This is the outer half of a delivery robot's box door. The inner half is a flat ABS panel, 404 x 537 x 3 mm, with 4 mm corners. Datum: the middle of the panel's lower edge, on its outer face; x toward the hinge.

Blocks 16 mm wide and 20 mm deep stand on that face and reach or pass the door's edge: at x 190 at the foot, and at x 190, −80 and −150 at the top. At x 75 a 14 mm boss comes out at the foot. Above it a bar fills x −118 to 182, 5 to 26 mm up and 20 mm deep. The blocks need support sideways.

People open the door by hand at the side away from the hinge. They may lean on it with 100 N at its free edge, while a link holds it only at the foot, so it must not twist. Stay within 28 mm of depth. It is wiped daily. 1,000 a year.

Twist decides the shape. A dished skin alone is soft, but cemented to the panel all round it becomes a closed box, some hundreds of times stiffer in torsion. So the skin has a full rim, 26 mm deep, and three level ribs that reach the panel 134, 284 and 459 mm up.

It is injection moulded in ABS, which cements well to the ABS panel. The colour is in the plastic, so wiping and scratches don't expose another one, and no painting is needed. The wall is 3 mm.

Five notches in the rim narrow to 16.4 mm at their deep ends. There four of them leave 0.2 mm on each side of a block and so take its side load; the fifth lets the boss through, with more than 1 mm on each side. Foot and top have 3° of draft, because the mould shuts off in the notches there; the sides have 1°. A finger pull, 32 x 110 mm and 16 mm deep, lies near the free edge, where the hand has the longest lever.

The part in CadQuery (millimetres):

```python
"""Door skin. Drawn in the robot's place: the datum (middle of the panel's lower edge, outer face) is at x 0, y 179, z 306; y runs outward from the panel, z up."""

import math
import cadquery as cq

WALL = 3  # all ABS shells
CARGO_Z = 296  # the box's underside
DOOR_X = 202
DOOR_Y = 176
DOOR_T = 29
COLLAR_H = 10
DOOR_Z, DOOR_RIBS = (CARGO_Z + COLLAR_H, 843), (440, 590, 765)  # z of the door's foot and top, and of the ribs
HINGE, KEEPER_X, KEEPER_Z = (190, 189), -150, 849  # the keeper is the latch's block at x -150; it stands 6 over the door's top
BLOCK = (16, 20, 50)
TARGET = (-80, HINGE[1])
STAY_ARM = 115


def lean(height, degrees=1.0):
    return height * math.tan(math.radians(degrees))


def outline(oblong, y, inset=0.0):
    """An oblong (x0, x1, z0, z1, corner radius) at y, moved in by inset (one value, or one each for foot, right, top and left)."""
    u0, u1, v0, v1, radius = oblong
    insets = inset if isinstance(inset, tuple) else (inset,) * 4
    foot, right, top, left = insets
    u0, u1, v0, v1 = u0 + left, u1 - right, v0 + foot, v1 - top
    plane = cq.Workplane("XZ", origin=(0, y, 0))
    if not radius:
        return plane.polyline([(u0, v0), (u1, v0), (u1, v1), (u0, v1)]).close().val()
    r = max(radius - min(insets), 0.6)
    return (
        plane.moveTo(u0 + r, v0)
        .lineTo(u1 - r, v0)
        .tangentArcPoint((r, r))
        .lineTo(u1, v1 - r)
        .tangentArcPoint((-r, r))
        .lineTo(u0 + r, v1)
        .tangentArcPoint((-r, -r))
        .lineTo(u0, v0 + r)
        .tangentArcPoint((r, -r))
        .close()
        .val()
    )


def tapered(oblong, rows):
    """A solid through rows (y, inset of the outline)."""
    return cq.Workplane(obj=cq.Solid.makeLoft([outline(oblong, y, inset) for y, inset in rows], True))


DOOR = (-DOOR_X, DOOR_X, *DOOR_Z, 4)
DOOR_BACK = DOOR_Y + WALL
DOOR_DRAFTS = (3, 1, 3, 1)  # more at the foot and the top, where the mould shuts off
BLOCKS = [(HINGE[0], DOOR_Z[0], 1), (HINGE[0], DOOR_Z[1], -1), (KEEPER_X, KEEPER_Z, -1)]  # x and z of each block's outer end, and its way into the door (1 is up)
STAY_X = HINGE[0] - STAY_ARM
STAY_BLOCKS = [(STAY_X, DOOR_Z[0], 1), (TARGET[0], DOOR_Z[1], -1)]


def door_body(wall=0):
    face = DOOR_Y + DOOR_T
    rows = [(y, tuple(wall + lean(y - DOOR_BACK, draft) for draft in DOOR_DRAFTS)) for y in (DOOR_BACK - wall, face - wall)]
    body = tapered(DOOR, rows).faces(">Y").edges().fillet(3.4 - wall * 0.97)
    finger_pull = (
        tapered((-160, -128, 630, 740, 12), [(face + 1, -wall), (face - 16 - wall, 1 - wall)])
        .faces("<Y")
        .edges()
        .fillet(4 + wall)
    )
    return body.cut(finger_pull)


skin = door_body().cut(door_body(WALL))

for x, _, way in BLOCKS + STAY_BLOCKS:  # notches, which take the blocks' side loads and let the stay's boss through
    z = DOOR_Z[0] if way > 0 else DOOR_Z[1]
    notch = (x - BLOCK[0] / 2 - 0.2, x + BLOCK[0] / 2 + 0.2, z - 5, z + 5, 0)
    skin = skin.cut(tapered(notch, [(DOOR_BACK - 1, -0.4), (DOOR_BACK + BLOCK[1] + 0.5, 0)]))

for z in DOOR_RIBS:
    rib = (2 - DOOR_X, DOOR_X - 2, z - 0.9, z + 0.9, 0)
    skin = skin.union(tapered(rib, [(DOOR_Y + DOOR_T - WALL, 0), (DOOR_BACK, 0.22)]))

result = skin
```
